Three fingers pull a live power module from its shelf by this part, with up to 100 N; it also locks the module and lets cooling air in. Sizes in mm from the module's centreline (x, right) and underside (z, up). The shelf's front rail lies below z 0, 12 high, with an M3 nut at x −20, z −5.5 for a bought captive screw whose ferrule has a 5 mm shank. A 60 mm fan, duct 57, screw holes 50 apart, sits behind x −5, z 96. Below it a finger pocket, 57 x 36 inside, is centred at x −5, z 45, with its own screw at z 18.5. These five screws are 4.8 countersunk. Three 3 mm lamps show at z 14.7, x 5.1, 12.1 and 19.1. The case is 80 wide and 130 high, of 1 mm sheet, and its cover folds down outside the right wall. The side walls' inner faces are at x −39 and 37.7; M3 screws come through them 7.5 behind the case's front edge, at z 24 and 96. Bay pitch is 90, and 10,000 are made yearly.

The hand's pull settles the sheet. Midway between side flanges 75 mm apart, 100 N gives 1.9 N·m. A plain window edge in 1.5 mm steel leaves a 15.5 mm strip under the fan grille; alone it would see about 320 MPa and bend. Rolling that edge back into an open hem raises the section modulus to about 30 mm³, so the stress at mid-span falls to about 65 MPa, and fingers meet a round edge. The clear window is 56 x 24 mm.

I stamp the panel from galvanised steel in a progressive die and tumble it, as it is handled. Two flanges, 110 mm long, fold back inside the walls, with drawn M3 collars and relief at the ends of the bends.

The plate is 81 mm wide above and below the flanges. It runs 11 mm below the underside, to stop on the shelf's rail and hold the captive screw, whose hole is countersunk at the back for the flared ferrule. The fan breathes through 69 holes of 5 mm. Lamp holes are 4 mm, which allows 0.5 mm all round.

CAD program (FreeCAD, mm):

```python
"""Front panel."""

import math
import FreeCAD as App
import Part
from FreeCAD import Vector

W = 80
H = 130
T = 1  # the case's sheet
PLAY = 0.3  # between the cover's folded edge and the right wall
LEFT, RIGHT = -W / 2, W / 2 - T - PLAY  # outer faces of the side walls
SIDE_Z = (24, 96)
SIDE_Y = (7.5, 236.5)
M3 = 3
COLLAR_H = 1.1
VENT, VENT_PITCH = 5, 6.5  # the grille's holes
PANEL_T, PANEL_W, PANEL_Y = 1.5, 81, -2
LIP = 11  # below the floor: stops on the shelf's rail and carries the thumbscrew
WING_Z, WING_Y, RELIEF, WING_NOTCH = (12, 122), 14, 2, 7.5  # folded flanges
FAN_AT, PULL_AT, BOSS_AT = (-5, 96), (-5, 45), (-5, 18.5)  # the pull lies low, so that the module doesn't cock in its bay
FAN_SCREW_HEAD = 6.6
FAN_SCREW_CLEAR = 5
PULL_W, PULL_Z, HEM_R, HEM_L = 56, (28, 52), 1.2, 5  # window for three fingers, its upper edge hemmed
LOCK_AT = (-20, -LIP / 2)
FERRULE_SHANK = 5
FLARE = 0.4
BOARD_T = 1.6
BOARD_Z = 8
STANDOFF_L = 10
HEADER_PITCH = 2


def grid(us, vs):
    return [(u, v) for u in us for v in vs]


def row(count, pitch):
    return [(k - (count - 1) / 2) * pitch for k in range(count)]


def honeycomb(wide, high):
    """Places of a grille's holes about its middle, in upright columns."""
    across = VENT_PITCH * math.sqrt(3) / 2
    places = [(i * across, (j + i % 2 / 2) * VENT_PITCH) for i, j in grid(range(-9, 10), range(-9, 10))]
    return [(a, b) for a, b in places if abs(a) < wide / 2 and abs(b) < high / 2]


PARTS = {"J3": ("Control header", 194, 5.2, 0)}
CONTROL_PARTS = {"J2": ("Fan header", -14, 34.5, 0), "D1": ("Green lamp", -36, 8, 180), "D2": ("Yellow lamp", -36, 15, 180), "D3": ("Red lamp", -36, 22, 180)}
LAMP_BODY = (10, 4.6, 5)
LAMP_HOLE = 4
FAN_P = 50  # pitch of the four screw holes
FAN_BORE = 57  # air duct's inner diameter
BOARD_X = RIGHT - STANDOFF_L
SIDE_SCREWS = [(SIDE_Y[0], z) for z in SIDE_Z]
FAN_HOLES = [(FAN_AT[0] + x, FAN_AT[1] + z) for x, z in grid(row(2, FAN_P), row(2, FAN_P))]
FRONT_SCREWS = [*FAN_HOLES, BOSS_AT]
GRILLE = [(FAN_AT[0] + x, FAN_AT[1] + z) for x, z in honeycomb(FAN_BORE - VENT, FAN_BORE) if math.hypot(x, z) < FAN_BORE / 2]
LAMPS = [(BOARD_X - BOARD_T - v, BOARD_Z + PARTS["J3"][2] - HEADER_PITCH / 2 + LAMP_BODY[2] / 2) for name, u, v, turn in CONTROL_PARTS.values() if "lamp" in name]
HEM_Z = PULL_Z[1] + HEM_R + PANEL_T  # the hem's bend begins here


def sheet(x, z, wide, high):
    """A rectangle of the panel's sheet from its lower left corner."""
    return Part.makeBox(wide, PANEL_T, high, Vector(x, PANEL_Y, z))


def round_corners(plate, r):
    corners = [e for e in plate.Edges if abs(e.tangentAt(e.FirstParameter).y) > 0.9]
    return plate.makeFillet(r, corners)


def holes(places, diameter):
    """Cylinders through the panel's sheet."""
    return [Part.makeCylinder(diameter / 2, PANEL_T, Vector(x, PANEL_Y, z), Vector(0, 1, 0)) for x, z in places]


def countersinks(places, diameter, y, inward):
    """90 degree cones that narrow from the face at y."""
    r = diameter / 2
    return [Part.makeCone(r, 0, r, Vector(x, y, z), Vector(0, inward, 0)) for x, z in places]


def channel(inset, r):
    """A block as high as the wings, inset from their outer faces, with its front edges rounded."""
    left, right, front = LEFT + T + inset, RIGHT - T - inset, PANEL_Y + inset
    block = Part.makeBox(right - left, WING_Y - front, WING_Z[1] - WING_Z[0], Vector(left, front, WING_Z[0]))
    upright = [e for e in block.Edges if abs(e.tangentAt(e.FirstParameter).z) > 0.9]
    return block.makeFillet(r, [e for e in upright if e.CenterOfMass.y < WING_Y / 2])


# sheet with notches for the wings
panel = round_corners(sheet(-PANEL_W / 2, -LIP, PANEL_W, H + LIP), 2)
notches = [
    sheet(x - WING_NOTCH / 2, WING_Z[0] - RELIEF, WING_NOTCH, WING_Z[1] - WING_Z[0] + 2 * RELIEF)
    for x in (LEFT + T + PANEL_T / 2, RIGHT - T - PANEL_T / 2)
]
wings = channel(0, 2 * PANEL_T).cut(channel(PANEL_T, PANEL_T))
panel = panel.cut(notches).fuse(wings).removeSplitter()

# grille, lamps and pull
vents = holes(GRILLE, VENT)
lamps = holes(LAMPS, LAMP_HOLE)
window = round_corners(sheet(PULL_AT[0] - PULL_W / 2, PULL_Z[0], PULL_W, HEM_Z + 1 - PULL_Z[0]), RELIEF)


def hem_point(y, z):
    """A point of the hem's left end, from the middle of its bend."""
    return Vector(PULL_AT[0] - PULL_W / 2 + RELIEF, PANEL_Y + PANEL_T + HEM_R + y, HEM_Z + z)


outer = HEM_R + PANEL_T
outer_bend = Part.Arc(hem_point(-outer, 0), hem_point(0, -outer), hem_point(outer, 0)).toShape()
back = Part.makePolygon([hem_point(outer, 0), hem_point(outer, HEM_L), hem_point(HEM_R, HEM_L), hem_point(HEM_R, 0)])
inner_bend = Part.Arc(hem_point(HEM_R, 0), hem_point(0, -HEM_R), hem_point(-HEM_R, 0)).toShape()
front = Part.makePolygon([hem_point(-HEM_R, 0), hem_point(-HEM_R, HEM_L), hem_point(-outer, HEM_L), hem_point(-outer, 0)])
profile = Part.Wire([outer_bend, *back.Edges, inner_bend, *front.Edges])
hem = Part.Face(profile).extrude(Vector(PULL_W - 2 * RELIEF, 0, 0))
panel = panel.cut(vents).cut(lamps).cut(window).fuse(hem).removeSplitter()

# countersunk holes: screws from the front, the thumbscrew's ferrule from the back
panel = panel.cut(holes(FRONT_SCREWS, FAN_SCREW_CLEAR))
panel = panel.cut(countersinks(FRONT_SCREWS, FAN_SCREW_HEAD, PANEL_Y, 1))
panel = panel.cut(holes([LOCK_AT], FERRULE_SHANK))
panel = panel.cut(countersinks([LOCK_AT], FERRULE_SHANK + 2 * FLARE, PANEL_Y + PANEL_T, -1))

# drawn and tapped M3 collars in the wings
for x, inward in ((LEFT + T, 1), (RIGHT - T, -1)):
    collars = [
        Part.makeCylinder((M3 + PANEL_T) / 2, PANEL_T + COLLAR_H, Vector(x, y, z), Vector(inward, 0, 0))
        for y, z in SIDE_SCREWS
    ]
    panel = panel.fuse(collars)
taps = [Part.makeCylinder(M3 / 2, 2 * W, Vector(-W, y, z), Vector(1, 0, 0)) for y, z in SIDE_SCREWS]
panel = panel.removeSplitter().cut(taps)

result = panel.removeSplitter()
Part.show(result)
```
